The camera pod of a drone has two upright side plates, 26 mm apart. At the front they must be tied together and carried on two rubber dampers. Take the point midway between the dampers, on their top faces, as datum; the nose is toward -y.

- Dampers at x = ±8. An M3 screw comes up through each and reaches 5.5 mm above it.
- Side plates: M2 clearance holes at y = ±4.75, height 4. Their lower edge is at height 1.
- A tilting camera comes as close as y = -8. Cables pass at height 8.
- About 0.25 kg rests here; a hard landing makes that 25 N.
- Salt spray and immersion.
- 300 a year are needed.

Six threads in three directions, in a space only 8 mm high, call for a small solid block. I mill it from 6061 and anodise it. Printed plastic would strip at M2.

It is 26 mm wide to set the plates' spacing, 15 mm long and 7 mm high. That leaves 0.5 mm to the camera and 1 mm under the cables. The M3 holes are tapped right through, so the screws hold over their full 5.5 mm. Each end has two M2 threads, 5 mm deep. They pass beside the M3 holes with more than 2 mm of metal between. Four M2 screws share 25 N, about 6 N each.

An 8 x 10 mm opening through the middle saves weight where nothing is fastened, and leaves 2.5 mm of wall to the M3 holes.

The model, in CadQuery:

```python
"""Nose block."""

import cadquery as cq

SIDES = (-1, 1)
NOSE_HOLES = [(8 * i, -93.5) for i in SIDES]
POD_W = 26
NOSE_Y, NOSE_L, NOSE_H, DAMPER_H, NOSE_THREAD = -93.5, 15, 7, 3, 5
NOSE_SIDE_HOLES = [(NOSE_Y + 4.75 * i, 7) for i in SIDES]
INSIDE_R = 3


def tapped(places, thread, pitch, depth, further):
    """Blind tapped holes to cut down from the given places; their drill goes further."""
    thread_holes = places.circle(thread / 2).extrude(-depth)
    drill_holes = places.circle((thread - pitch) / 2).extrude(-(depth + further))
    return thread_holes.union(drill_holes)


lightening = (
    cq.Workplane("XY")
    .box(8, NOSE_L - 5, NOSE_H, centered=(True, True, False))
    .edges("|Z")
    .fillet(INSIDE_R)
)

block = (
    cq.Workplane("XY")
    .box(POD_W, NOSE_L, NOSE_H, centered=(True, True, False))
    .edges("|Z")
    .fillet(1)
    .cut(lightening)
)

block = block.cut(
    cq.Workplane("XY")
    .pushPoints([(x, y - NOSE_Y) for x, y in NOSE_HOLES])
    .circle(1.5)  # M3
    .extrude(NOSE_H)
)

for i in SIDES:
    side = cq.Plane(origin=(i * POD_W / 2, 0, 0), xDir=(0, i, 0), normal=(i, 0, 0))
    places = cq.Workplane(side).pushPoints(
        [(i * (y - NOSE_Y), h - DAMPER_H) for y, h in NOSE_SIDE_HOLES]
    )
    block = block.cut(tapped(places, 2, 0.4, NOSE_THREAD, 1.2))

result = block
```
